A swinging arm is driven through gears under a steel plate. You have the middle one, which turns on a fixed 3 mm steel pin. Heights are measured down from the plate's underside.

It is driven by a 17-tooth acetal pinion, 17.1 mm away, at 0.3 to 5.0 mm. Under that pinion, on the same axis, is a belt pulley, 21.4 mm over its flange, at 5.0 to 9.3 mm. Your gear drives a 50-tooth acetal gear, 20.1 mm away, at 5.1 to 10.6 mm. Both are module 0.6, 20°. The two stages together must reduce 6.9 to 1. The pin's boss begins at 10.9 mm. A screw's end, 3 mm thick, reaches down to 1.7 mm, 5.7 mm from your axis.

A knock on the arm puts up to 0.73 N m on the 50-tooth gear before the motor slips. Play in the train shows up six times larger at the arm's end, so keep it small. 4,000 a year; dry running.

The centre distances settle the teeth: 40 on the driven wheel and 17 on the pinion, which give 40/17 × 50/17 = 6.9.

The pinion is the weak place. A knock puts 0.73 / 0.015 = 49 N on its teeth, and over 5.5 mm of mesh that is 49 / (5.5 × 0.6 × 0.3) = 49 MPa. I mould the gear in nylon with 30% glass, which is stronger than the acetal it meshes with.

The wheel lies from 2.0 to 4.7 mm. The screw's end stands over its ring pocket, 1.3 mm clear of the floor, and the wheel clears the pulley below by 0.3 mm and the 50-tooth gear by 0.4. Above it only a slim 4.7 mm hub rises, to 0.3 mm below the plate.

Both tooth sets and the bore are formed in one mould half. The bore is then reamed to 3.03 mm, 0.03 over the pin, and the teeth leave 0.06 mm per mesh. The gate sits in a ring pocket 1 mm deep in the wheel, clear of the thrust faces.

The part in CadQuery (millimetres):

```python
"""Idler gear. z = 0 is the plate's top, 1.52 above its underside, and z points up; the pin's axis is x = y = 0."""

import math
import cadquery as cq

THETA_MODULE = 0.6
PINION = 17
WHEEL = 40
THETA_BACKLASH = 0.06
PIN_D = 3
IDLER_HUB_D = 4.7
GEAR_BORE = PIN_D + 0.03
GEAR_TOP = -1.8
GEAR_FOOT = -12.3
WHEEL_Z = (-6.2, -3.5)
IDLER_POCKET = (1, 2.8, 9.5)  # depth, inner and outer radius; the gate lies in it


def at_z(z):
    return cq.Workplane("XY", origin=(0, 0, z))


def polar(r, angle):
    return r * math.cos(math.radians(angle)), r * math.sin(math.radians(angle))


def lead_in(z, d, depth=0.4):
    """A chamfer at the mouth of a hole that runs up from z."""
    return cq.Solid.makeCone(d / 2 + depth, d / 2, depth, cq.Vector(0, 0, z), cq.Vector(0, 0, 1))


def turned(*profile):
    """A profile of (radius, z) revolved about z."""
    return cq.Workplane("XZ").polyline(profile).close().revolve(360, (0, 0, 0), (0, 1, 0))


def gear(z, module, teeth, backlash):
    """Involute teeth of 20 degrees, the first on +x."""
    pitch = module * teeth / 2
    base, tip, root = pitch * math.cos(math.radians(20)), pitch + module, pitch - 1.25 * module

    def involute(r):
        angle = math.acos(min(base / r, 1))
        return math.tan(angle) - angle

    def half(r):
        return math.degrees((math.pi * module - backlash) / (4 * pitch) + involute(pitch) - involute(r))

    low, step = max(base, root + 0.35 * module), 360 / teeth
    middle = (low + tip) / 2
    outline = at_z(z).moveTo(*polar(low, -half(low)))
    for turn in (k * step for k in range(teeth)):
        outline = (
            outline.threePointArc(polar(middle, turn - half(middle)), polar(tip, turn - half(tip)))
            .lineTo(*polar(tip, turn + half(tip)))
            .threePointArc(polar(middle, turn + half(middle)), polar(low, turn + half(low)))
            .threePointArc(polar(root, turn + step / 2), polar(low, turn + step - half(low)))
        )
    return outline.close()


def cored(z, depth, inner, outer):
    """A ring pocket from z, with walls that lean by 2 degrees."""
    lean = abs(depth) * math.tan(math.radians(2))
    return turned((inner, z), (outer, z), (outer - lean, z + depth), (inner + lean, z + depth))


def gear_bore(body, stock):
    """stock: a side, for reaming."""
    bore = at_z(GEAR_FOOT).circle(GEAR_BORE / 2 - stock).extrude(GEAR_TOP - GEAR_FOOT)
    return body.cut(bore).cut(lead_in(GEAR_FOOT, GEAR_BORE, 0.3))


stock = 0

pinion = gear(GEAR_FOOT, THETA_MODULE, PINION, THETA_BACKLASH).extrude(WHEEL_Z[0] - GEAR_FOOT)
wheel = gear(WHEEL_Z[0], THETA_MODULE, WHEEL, THETA_BACKLASH).extrude(WHEEL_Z[1] - WHEEL_Z[0])
hub = at_z(WHEEL_Z[1]).circle(IDLER_HUB_D / 2).extrude(GEAR_TOP - WHEEL_Z[1])
wheel = wheel.union(pinion).union(hub)
wheel = wheel.cut(cored(WHEEL_Z[1], -IDLER_POCKET[0], *IDLER_POCKET[1:]))
wheel = gear_bore(wheel, stock)

result = wheel
```
